Needed: the moving closure of a self-sealing helium port, 6,000 a year. The datum is the face its spring presses on; forward means toward the port's mouth.

- Spring: 13.8 mm inside and 17 mm outside diameter, 39 to 65 N.
- Guide: a 4 mm hole, from 12.5 to 19.5 mm behind the datum when shut. The travel must end after 5 mm, against the guide's 7 mm hub.
- Seat: a 45° cone, narrowing to a 15 mm throat 3 mm ahead of the datum. The chamber behind it is 20.3 mm.
- A rubber sealing ring, moulded in place, lies 2 to 4 mm ahead. It has an 11.5 mm bore and narrows to 13 mm at its front. Metal must limit how far it is squeezed.
- A line's stem pushes on the front, 4.6 mm ahead, by 4.2 mm.
- Gas passage round it: 70 mm². The 14 bar charge adds about 250 N of closing force.

All working faces are round and share one axis, so the poppet is turned from free-cutting bar and zinc plated. Stem, rim and seal groove are cut in one chucking to keep the seal true to the guide.

The rim is 17.6 mm across. Its 0.3 mm chamfer lands on the cone where the cone is also 17.6 mm, so steel takes the charge's force and the rubber is squeezed only so far. The rim leaves π/4 × (20.3² − 17.6²) = 80 mm² for gas when open; at 18 mm it would leave less than 70 mm².

The rubber sits on an 11.5 mm core between the rim and a 13 mm tip, which keeps the flow from pulling it off.

The 3.85 mm stem fills the guide's whole length when shut, with 0.15 mm of play. Its 6 mm shoulder starts 7.5 mm behind the datum, 5 mm from the guide, and sets the stop. From there a cone widens to a 13.4 mm pilot that centres the spring.

The model, in CadQuery:

```python
"""Poppet."""

import cadquery as cq

EDGE = 0.3
REAR_THREAD_END = 10
STROKE = 5
SPRING_L = 15.5
LEG_H = 4
HUB_H = 7
GUIDE_D = 4
STEM_D, STOP_D, PILOT_D, PILOT_L = GUIDE_D - 0.15, 6, 13.4, 1.5
RIM_D, RIM_L, TIP_D, TIP_L = 17.6, 2, 13, 0.6  # the rim's chamfer lands on the seat
SEAL_BORE = 11.5
SEAL_T = 2
RETAINER_Z = REAR_THREAD_END
SPRING_Z = RETAINER_Z + LEG_H
POPPET_Z = SPRING_Z + SPRING_L
STEM_END = RETAINER_Z - POPPET_Z
STOP_Z = STEM_END + HUB_H + STROKE
HEAD_L = RIM_L + SEAL_T + TIP_L


def half_section(*points):
    """The section to revolve about Z, from (diameter, z) corners."""
    return cq.Workplane("XZ").polyline([(d / 2, z) for d, z in points]).close()


poppet = (
    half_section((0, STEM_END), (STEM_D, STEM_END), (STEM_D, STOP_Z), (STOP_D, STOP_Z), (PILOT_D, -PILOT_L),
                 (PILOT_D, 0), (RIM_D, 0), (RIM_D, RIM_L - EDGE), (RIM_D - 2 * EDGE, RIM_L), (SEAL_BORE, RIM_L),
                 (SEAL_BORE, RIM_L + SEAL_T), (TIP_D, RIM_L + SEAL_T), (TIP_D, HEAD_L), (0, HEAD_L))
    .revolve(360, (0, 0, 0), (0, 1, 0))
    .faces("<Z or >Z").edges().chamfer(EDGE)
)

result = poppet
```
